Across the top of an entrance door's frame lies a member that joins the two side posts, carries the top seal and backs a cover board. Take x from the opening's middle, y from the leaf's outer face towards the room and z up from the reveal's underside. The posts end in tenons from |x| = 408 to 442 and y = -24.8 to 11, cut as high as this part needs; their shoulders are at z = 0, and at z = 16 behind y = 11. The leaf's top edge is at z = 12 behind y = 18, and needs 4 mm to swell. A gasket with a 12 mm back and a barbed foot for a 4 mm groove works in the 7 mm before y = 18, pushing with 12 N/m. The 20 mm board has its face at y = -100 and four 6 mm screws at x = ±123.5 and ±370.5, z = 36, reaching 40 mm past its back. The room face is at y = 68, and masonry starts at z = 120 and carries itself. The yearly need is 40.

The wall carries itself, so this member only ties the posts and holds seal and board. Oak, planed and routed, matches the posts and moves with them.

It is 884 mm long, to the posts' outer faces, and runs from the back of the board to the room face, 148 mm. At 70 mm high it keeps 54 mm above the rebate and stays well below the masonry.

The rebate is 16 mm high from y = 11 back, which gives the leaf its 4 mm and the gasket its 7 mm. The gasket's groove is 4 mm wide and 6 mm deep. Both run end to end, so no corner has to be cut by hand.

Each end has an open slot 36 mm thick through the full height. The posts' 35.8 mm tenons slide in from below with 0.2 mm for glue, and both cheeks hold them square.

The board's screws get 4.2 mm pilots. The outer ones lie 37.5 mm inside the slots, away from the short grain.

CAD program (CadQuery, mm):

```python
"""Head."""

import cadquery as cq

LEFT, RIGHT = -1, 1  # hinge side and lock side
OPEN_W = 784
LEAF_T = 68
REBATE = 16
STEP = 18  # depth of the rebate round the leaf's outer face
JAMB_W = 50
REVEAL = 100
FRAME_W = OPEN_W + 2 * JAMB_W
HEAD_H, BRIDLE_T = 70, 36
FASCIA_T = 20
FASCIA_SCREWS, FASCIA_PITCH, FASCIA_SCREW_Z = 4, 247, 36
SEAL_GAP = 7
SEAL_W = 12
KERF_W = 4
KERF_D = 6
STOP = STEP - SEAL_GAP  # y of the face that carries the gasket
FASCIA_SCREW = (6, 60)


def about(middle, size):
    return middle - size / 2, middle + size / 2


def pilot_d(screw):
    return round(0.7 * screw[0], 1)


kerf_bottom, kerf_top = about(SEAL_W / 2, KERF_W)
head = (
    cq.Workplane("YZ")
    .polyline([
        (FASCIA_T - REVEAL, 0),
        (STOP, 0),
        (STOP, kerf_bottom),
        (STOP - KERF_D, kerf_bottom),
        (STOP - KERF_D, kerf_top),
        (STOP, kerf_top),
        (STOP, REBATE),
        (LEAF_T, REBATE),
        (LEAF_T, HEAD_H),
        (FASCIA_T - REVEAL, HEAD_H),
    ])
    .close()
    .extrude(FRAME_W / 2, both=True)
)

bridle_w = JAMB_W - REBATE
bridles = (
    cq.Workplane("XY")
    .pushPoints([(side * (FRAME_W - bridle_w) / 2, STOP - BRIDLE_T / 2) for side in (LEFT, RIGHT)])
    .rect(bridle_w, BRIDLE_T)
    .extrude(HEAD_H)
)

# Pilot holes for wood screws whose heads lie at these places.
pilots = (
    cq.Workplane("XZ", origin=(0, -REVEAL, FASCIA_SCREW_Z))
    .rarray(FASCIA_PITCH, 1, FASCIA_SCREWS, 1)
    .circle(pilot_d(FASCIA_SCREW) / 2)
    .extrude(-FASCIA_SCREW[1])
)

result = head.cut(bridles).cut(pilots)
```
